In a camera head's three-belt drive, this part takes the middle belt and drives the last one. Heights z are from the housing's outer face, radii from the part's own axis.
- In: HTD 3M belt, 9 mm wide, z 10 to 19, from a 13-tooth pulley; reduction about 2.9. Pull 87 N.
- Out: 3MGT belt, 12 mm wide, z 20.2 to 32.2, to a 46-tooth pulley 37.8 mm away; reduction about 2.9. Pull 201 N.
- Support comes from below only: a boss 21 mm across holds two bearings, the upper at z 12.5 to 17.5, with an 18 mm flange and a 10.6 mm inner ring. The axle is a 7.98 mm pin ending at z 31.
- Room: 19.6 mm radius from z 9.3, the top of the yoke that carries the boss, to z 20.1, where the 46-tooth pulley begins.
- Torque 1.6 N m. 1,600 a year.

Reductions of 2.9 lead to 38 teeth on the wheel (38/13 = 2.92) and 16 on the pinion (46/16 = 2.88). The 16 teeth keep six in mesh.

Wheel and pinion are one piece of 6061 aluminium, so the torque never passes through the joint with the axle. That joint is a bore of 8.01 mm, bonded with retaining compound.

The wheel is hollow, 29 mm across and 8.1 mm deep, so that the bearing boss stands inside it. The middle belt then pulls straight over the upper bearing, and only the pinion overhangs. A 10 mm collar reaches down to z 17.5 and touches the inner ring alone.

A flange 37.6 mm across and 0.6 mm thick keeps the belts apart and ends 0.3 mm below the large pulley.

Every groove is a single arc, so it is drilled along the axis; the tips are then milled to 0.3 mm radius. In the wheel the drill's point, 0.57 mm long, stops at the flange, which it would otherwise all but pierce; a 1.5 mm end mill then squares the groove's end. About 2 mm of metal remains between the pinion's grooves and the bore.

The part in CadQuery (millimetres):

```python
"""Second pulley."""

import math
import cadquery as cq

PIN_FIT = 0.02
BOND_PLAY = 0.03  # for retaining compound
LEAD_IN = 0.3  # chamfer at the mouth of a fit
HTD3 = {"pitch": 3, "back": 0.8, "land": 0.381, "tooth": (0.87, 1.22), "groove": 1.9, "depth": 1.28, "tip": 0.3}
GT3 = {"pitch": 3, "back": 0.89, "land": 0.381, "tooth": (0.81, 1.14), "groove": 1.75, "depth": 1.17, "tip": 0.3}
SECOND_TEETH = (38, 16)
SECOND_Z, SECOND_FLANGE_D, SECOND_CUP = (9.8, 19.2, 19.8, 32.4), 37.6, (29, 17.9)  # wheel, flange, pinion
SECOND_BEARING = (8, 16, 5, 10.6)
SECOND_AXLE_D = SECOND_BEARING[0] - PIN_FIT
SECOND_COLLAR = (10, 17.5, SECOND_Z[3])


def pitch_r(form, teeth):
    return teeth * form["pitch"] / (2 * math.pi)


def tip_d(form, teeth):
    return 2 * (pitch_r(form, teeth) - form["land"])


def groove_r(form, teeth):
    return tip_d(form, teeth) / 2 - form["depth"] + form["groove"] / 2


def toothed(form, teeth):
    return (
        cq.Sketch()
        .circle(tip_d(form, teeth) / 2)
        .parray(groove_r(form, teeth), 0, 360, teeth)
        .circle(form["groove"] / 2, mode="s")
        .reset()
        .vertices()
        .fillet(form["tip"])
        .reset()
    )


SECOND_PULLEY = ((HTD3, GT3), SECOND_TEETH, SECOND_Z, SECOND_FLANGE_D, SECOND_CUP, SECOND_COLLAR, SECOND_AXLE_D + BOND_PLAY)


def compound_pulley(forms, teeth, levels, flange_d, cup, collar, bore_d):
    """A hollow wheel below, a pinion above, a flange between them, and a collar for the upper bearing. The axle is bonded in with retaining compound."""
    collar_d, collar_z0, collar_z1 = collar
    sleeve = cq.Workplane("XY", origin=(0, 0, collar_z0)).circle(collar_d / 2).extrude(collar_z1 - collar_z0)
    return (
        cq.Workplane("XY", origin=(0, 0, levels[0]))
        .placeSketch(toothed(forms[0], teeth[0]))
        .extrude(levels[1] - levels[0])
        .faces(">Z")
        .workplane()
        .circle(flange_d / 2)
        .extrude(levels[2] - levels[1])
        .faces(">Z")
        .workplane()
        .placeSketch(toothed(forms[1], teeth[1]))
        .extrude(levels[3] - levels[2])
        .faces("<Z")
        .workplane()
        .hole(cup[0], cup[1] - levels[0])
        .union(sleeve)
        .faces(">Z")
        .workplane()
        .cskHole(bore_d, bore_d + 2 * LEAD_IN, 90)
    )


result = compound_pulley(*SECOND_PULLEY)
```
